Background: a two-phase hybrid stepping motor with 1.8° steps has a rotor of two toothed stacks that carry the flux of an axially magnetised ring, 14.5 mm across, between them. This part is one layer of those stacks.

- Each stack is 7 mm long. Both are built from the same part, the second turned over, and must then stand half a tooth apart.
- The stator's bore is 16.15 mm, with teeth at a 7.2° pitch. The finished air gap is 0.075 mm.
- The shaft is 4.9 mm in diameter with a flat 2.1 mm from its axis. The stacks are bonded on and must not turn before the bond sets.
- A 7 mm spacer bears on the outer end of each stack.
- The layers must stay together from the press to the shaft.
- 56,000 a year; other motors use the same part, so tooling can be shared.

At this quantity a progressive die is the natural tool, working in 0.5 mm electrical steel; fourteen layers make a 7 mm stack. Fifty teeth give the 7.2° pitch. The gaps are 0.65 mm wide at the rim, 0.5 at the root and 0.5 deep, so each tooth widens toward its base. The die leaves 0.1 mm on the radius, and the rim is ground to 16.00 on the shaft to get an even air gap.

The bore sets the half-tooth offset. Its flat lies a quarter pitch from the middle of a tooth gap, so a stack turned over about the flat moves by half a pitch. The bore is 4.95 across, but the flat and the land opposite are 4.49 apart, against 4.55 on the shaft. This grip holds the angle until the bond sets.

Three half-sheared pegs on a 5.5 mm radius lock each layer to the next, outside the spacer's rim. With pegs in every layer, the die would also lock each stack to the one before it. In every fourteenth layer, the one at the stack's outer end, the die therefore punches the three places right through, as 0.98 mm holes without pegs, so that the stacks come apart. These holes still grip the 1 mm pegs of the layer next to it. The program builds this layer as `end_layer`, and the other thirteen as `result`.

CAD program (FreeCAD, mm):

```python
"""Rotor lamination."""

import FreeCAD as App
import Part
from FreeCAD import Vector
from math import copysign, cos, radians, sin, sqrt

LAMINATION_T = 0.5
ROTOR_TEETH = 50
ROTOR_D = 16
GAP_STOCK = 0.1
LOCK_D, LOCK_H, LOCK_GRIP = 1, 0.2, 0.02  # half-sheared pegs lock each lamination to the next in the die
ROTOR_LOCK_R = 5.5
TOOTH_GAP = 0.65
TOOTH_GAP_ROOT = 0.5
ROTOR_TOOTH_H = 0.5
CORE_D = 4.9
SHAFT_FLAT = 2.1
BOND_GAP = 0.05
FLAT_GRIP = 0.06  # a land opposite the flat presses each rotor stack onto it, so that its teeth cannot shift


def turned(point, angle):
    c, s = cos(radians(angle)), sin(radians(angle))
    return point[0] * c - point[1] * s, point[0] * s + point[1] * c


ROTOR_LOCKS = [turned((ROTOR_LOCK_R, 0), 120 * k) for k in range(3)]
TOOTH_ANGLE = 360 / ROTOR_TEETH


def tooth_gap(rim, depth):
    """The corners of a gap on +X, from the radius rim to its root at rim + depth; its mouth runs on through the grinding stock."""
    root = TOOTH_GAP_ROOT / 2
    half = TOOTH_GAP / 2 + (TOOTH_GAP / 2 - root) * GAP_STOCK / abs(depth)
    mouth = sqrt((rim - copysign(GAP_STOCK, depth)) ** 2 - half**2)
    return [(mouth, -half), (rim + depth, -root), (rim + depth, root), (mouth, half)]


ROTOR_GAP_ANGLES = [(k + 0.25) * TOOTH_ANGLE for k in range(ROTOR_TEETH)]
BORE_FLAT, BORE_LAND = SHAFT_FLAT - FLAT_GRIP / 2, (FLAT_GRIP - CORE_D) / 2


def interlocked(plate, points):
    """A lamination with a peg above and a pit below each point."""
    pegs = [Part.makeCylinder(LOCK_D / 2, LOCK_H, Vector(x, y, LAMINATION_T)) for x, y in points]
    pits = [Part.makeCylinder((LOCK_D - LOCK_GRIP) / 2, LOCK_H, Vector(x, y, 0)) for x, y in points]
    return plate.multiFuse(pegs).cut(pits).removeSplitter()


bore = Part.makeCylinder((CORE_D + BOND_GAP) / 2, LAMINATION_T).common(
    Part.makeBox(BORE_FLAT - BORE_LAND, 2 * CORE_D, LAMINATION_T, Vector(BORE_LAND, -CORE_D, 0))
)

corners = [Vector(x, y, 0) for x, y in tooth_gap(ROTOR_D / 2, -ROTOR_TOOTH_H)]
gap = Part.Face(Part.makePolygon(corners + corners[:1])).extrude(Vector(0, 0, LAMINATION_T))
gaps = [gap.rotated(Vector(0, 0, 0), Vector(0, 0, 1), angle) for angle in ROTOR_GAP_ANGLES]
lamination = Part.makeCylinder(ROTOR_D / 2, LAMINATION_T).cut(gaps + [bore])

result = interlocked(lamination, ROTOR_LOCKS)  # thirteen of every fourteen
Part.show(result)
```
